Where the battery socket of a spray drone comes up through the tail cover, a seal must keep spray and wash water off the electronics below. The socket's body, 38 x 18 mm with 3 mm corners, rises from the middle of a flange 63 x 28 mm; the cover's underside lies 3 mm above that flange, and its window clears the body by 0.3 mm. Two M4 button heads, 7.6 mm across, sit on the flange 27 mm to either side of the middle and 9.5 mm off the long axis. The cover is sometimes removed for service; 2,000 drones a year take one seal each.

Cover and socket are mounted separately, so their distance varies, and the seal has to be soft and fairly thick. I use closed-cell foam of 4 mm in the 3 mm gap. A squeeze of a quarter seals without lifting the cover, and the foam recovers each time that the cover comes off.

The opening is 38 x 18 mm with 3 mm corners, so the socket's body locates the ring. A width of 4 mm brings the outside to 46 x 26 mm. That stays on the 28 mm flange, and at 23 mm from the middle it just clears the screw heads, which begin at 23.2 mm.

The shape is flat, so a steel-rule die cuts it in one piece. Adhesive holds it to the socket's flange.

The part in CadQuery (millimetres):

```python
"""Socket gasket."""

import cadquery as cq

INLET_SIZE = (36, 16)
INLET_SEAL_W = 4
INLET_SEAL_T = 4


def frame_gasket(length, depth, width, thickness, radii=(1, 1)):
    """A foam frame of length by depth, with its outer and inner corner radius."""
    outer, inner = (
        cq.Workplane("XY")
        .rect(length - 2 * wall, depth - 2 * wall)
        .extrude(thickness)
        .edges("|Z")
        .fillet(radius)
        for wall, radius in zip((0, width), radii)
    )
    return outer.cut(inner)


x, y = (side / 2 + 1 + INLET_SEAL_W for side in INLET_SIZE)

result = frame_gasket(2 * x, 2 * y, INLET_SEAL_W, INLET_SEAL_T, (3 + INLET_SEAL_W, 3))
```
